For towing, a folding lifting arm is locked by bought indexing plungers, and this part holds one of them beside the arm. The plunger has an M16 x 1.5 nose 24 mm long under a 19 mm hexagon; its axis runs parallel to the arm's side face and 30 mm out from it, and its 10 mm pin enters a plate that lies 26.5 mm from the hexagon's seat, 7.5 mm deep. A push on the folded arm loads the pin sideways with up to 2.3 kN, mainly square to that face, and two locks on each machine make 600 pieces a year.

This is a small ear standing out from the arm, so I cut it by laser from S235 plate and weld its straight root to the side face. The hole lies 30 mm from that root.

Thickness follows from the side load. The pin is caught about 25 mm from the plate's mid-plane, so 2.3 kN bends the root with 58 N m. A plate 36 mm wide and 10 mm thick has a modulus of 600 mm³, which gives 96 MPa, well under the yield of 235.

Ten millimetres also give the M16 x 1.5 thread more than six turns. The other 14 mm of the nose point at the locking plate and end 2.5 mm short of it.

The end is rounded at 18 mm radius, which leaves 10 mm of steel round the thread. The thread is tapped after welding, so heat and spatter can't spoil it.

CAD program (build123d, mm):

```python
"""Plunger lug."""

from types import SimpleNamespace
from build123d import *

arm_tube = (60, 100, 4, 6)
plunger = SimpleNamespace(thread=16, pitch=1.5, nose=24, flats=19, head=8, pin=10, stroke=10, knob=(31, 24))
plunger_lug = (36, 10)  # width, thickness
plunger_y = 60  # off the arm's middle
length = plunger_y - arm_tube[0] / 2
r = plunger_lug[0] / 2
hole = plunger.thread
t = plunger_lug[1]

with BuildPart() as ear:
    with BuildSketch():
        Circle(r)
        Rectangle(length, 2 * r, align=(Align.MAX, Align.CENTER))
        Circle(hole / 2, mode=Mode.SUBTRACT)
    extrude(amount=t)

result = ear.part
```
